- One of two holders, 48 mm apart, that carry a 1.1 kg injector under an ROV.
- Datum: the injector's axis. Its aluminium cylinder is 44 mm across here.
- A flat hanger plate, 4 mm thick, stands upright 20 mm to one side of the axis. Its lower edge stays at least 18 mm above the axis at every angle, so the cylinder and what goes round it may pass beneath. An M5 bolt crosses it 34.5 mm above the axis. At one holder the hole is round; at the other it is an arc slot for changing the injector's angle.
- Crews change that angle on deck with hand tools, and the cylinder must then stay put.
- At most 10 mm of room above the bolt's centre.
- A knock on the needle puts 10 N along the cylinder and 14 N up or down on each holder.
- Cylinder and hanger must not touch electrically: the cylinder has its own zinc.
- Sea water. 100 a year.

The part must grip, insulate and live in sea water. Acetal does all three without a liner, and at this number it is milled from a block.

A ring with a 44 mm bore and 4.5 mm wall goes round the cylinder and runs up into a solid ear, 40 mm wide, whose side meets the hanger. A 2 mm slit splits ear and ring at the top. The bolt passes through both halves and the hanger, so one nut closes the ring on the cylinder and locks the angle. While the nuts are slack, a shoulder on the cylinder stops it from sliding forward.

Holding 10 N along the cylinder with friction of 0.2 takes 50 N of grip, which an M5 bolt gives easily.

The ring is 14 mm wide. The ear ends 6 mm above the bolt, inside the room given, and its feet blend into the ring with a 3.5 mm radius. The bolt hole is 5.3 mm.

The part in CadQuery (millimetres):

```python
"""Injector clamp."""

import cadquery as cq

CLAMP_BORE = 44
CLAMP_D = 53
CLAMP_W = 14
CLAMP_EAR = 40
CLAMP_SLIT = 2
CLAMP_BOLT_H = 34.5

ears = (
    cq.Workplane("XY")
    .box(CLAMP_EAR, CLAMP_BOLT_H + 6, CLAMP_W, centered=(True, False, True))
    .edges("|Z and >Y")
    .fillet(3)
)
bore = cq.Workplane("XY").circle(CLAMP_BORE / 2).extrude(CLAMP_W, both=True)
slit = cq.Workplane("XY").box(
    CLAMP_SLIT, CLAMP_D, 2 * CLAMP_W, centered=(True, False, True)
)
bolt_hole = (
    cq.Workplane("YZ", origin=(0, CLAMP_BOLT_H, 0))
    .circle(5.3 / 2)
    .extrude(CLAMP_EAR, both=True)
)

clamp = (
    cq.Workplane("XY")
    .circle(CLAMP_D / 2)
    .extrude(CLAMP_W / 2, both=True)
    .union(ears)
    # The two corners where the ears meet the ring
    .edges("|Z")
    .edges(cq.selectors.BoxSelector((-CLAMP_EAR, 1, -1), (CLAMP_EAR, CLAMP_D / 2, 1)))
    .fillet(3.5)
    .cut(bore)
    .cut(slit)
    .cut(bolt_hole)
)

result = clamp
```
